After a strap joint is punched, two of these raise it off the punch so that it can slide out sideways. Sizes in mm with the tool open; y runs in from the open side, z up from the sole.

- Groove in the wall: 6.7 wide, from y 34 to 40.3; open down to the sole.
- Well in the foot, at the groove's lower end: 6.7 wide, from y 23.4 to 41.6, and from the sole up to z 12.5. Its four upright corners have a radius of 2.5.
- Ram in front of the wall, rear face y 33.95, with a cross slot 2.4 deep from z 28.5 to 33.5. It carries the lifter 5.9 down and back up.
- Punch: highest crest z 13.9. Its flank has a notch 7 long, with its floor at y 24.2.
- The joint must be held at least 0.8 above that crest. Strap slides in over the lifter from the open side.
- Light load, sliding wear, weekly oil.
- 4,000 a year.

All features but four chamfers lie in one plane, so the lifter is a flat profile, laser cut from 6.35 mm C45 plate. That leaves 0.35 mm of play in the groove. The chamfers are milled, then it is hardened to 45 HRC against rubbing, tumbled and blackened.

A 6 mm web slides in the wall. At its top, a tab 4.7 mm high reaches 2.4 mm forward into the ram's slot, so the ram drives it both ways and no spring is needed.

At the bottom a toe reaches forward to y 24.8, 0.6 mm short of the notch floor. Its rounded crest stands at about z 15, roughly 1 mm above the punch. The front of the toe slopes at about 33 degrees, so that incoming strap climbs over it. At full stroke the heel is still 2.6 mm above the sole and can't touch the load.

With square upright edges, the lifter would bind in the well's rounded corners. With 0.175 mm of play on each side, such edges must stay 1.58 mm from the well's ends; the toe's nose has only 1.4 mm and the back of the web 1.5 mm. So these four edges have a 1.2 mm chamfer at 45 degrees. It leaves the lifter's flanks 2.6 and 2.7 mm from the ends, which clears the 2.5 mm radius even with all the play on one side.

The part in CadQuery (millimetres):

```python
"""Lifter, drawn lying flat: x here is the tool's y, y is the tool's z, and the thickness runs along z."""

import cadquery as cq

WALL_Y = 34
LIFTER_T = 6.35
LIFTER_WEB = 6
LIFTER_Z = (8.5, 28.5, 33.2)
TOE_NOSE, TOE_CREST = (24.8, 13.7), (26.9, 15.05)
TAB_SLOT = (5, 2.4)
WELL_CHAMFER = 1.2  # on the upright edges that pass the well's rounded corners


def lifter():
    """The strap slides in over its toe, which stands in a notch of the punch and raises the joint's lobe above the crests."""
    y0, y1, tab = WALL_Y + 0.1, WALL_Y + 0.1 + LIFTER_WEB, WALL_Y + 0.1 - TAB_SLOT[1]
    heel, seat, top = LIFTER_Z
    body = (
        cq.Workplane("XY")
        .polyline([(TOE_NOSE[0], heel), (y1, heel), (y1, top), (tab, top), (tab, seat), (y0, seat),
                   (y0, TOE_NOSE[1]), TOE_CREST, TOE_NOSE])
        .close()
        .extrude(LIFTER_T)
    )
    for u, v, radius in [(TOE_NOSE[0], heel, 1), (y1, heel, 1), (y0, TOE_NOSE[1], 2.5), (*TOE_CREST, 1)]:
        body = body.edges(cq.selectors.NearestToPointSelector((u, v, LIFTER_T / 2))).fillet(radius)
    room = (  # 1 mm larger than the lifter all round, so that only its chamfers cut
        cq.Workplane("XY", origin=(TOE_NOSE[0] - 1, 0, -1))
        .box(y1 - TOE_NOSE[0] + 2, top + 1, LIFTER_T + 2, centered=False)
        .edges("|Y")
        .chamfer(WELL_CHAMFER + 2)
    )
    return body.intersect(room)


result = lifter()
```
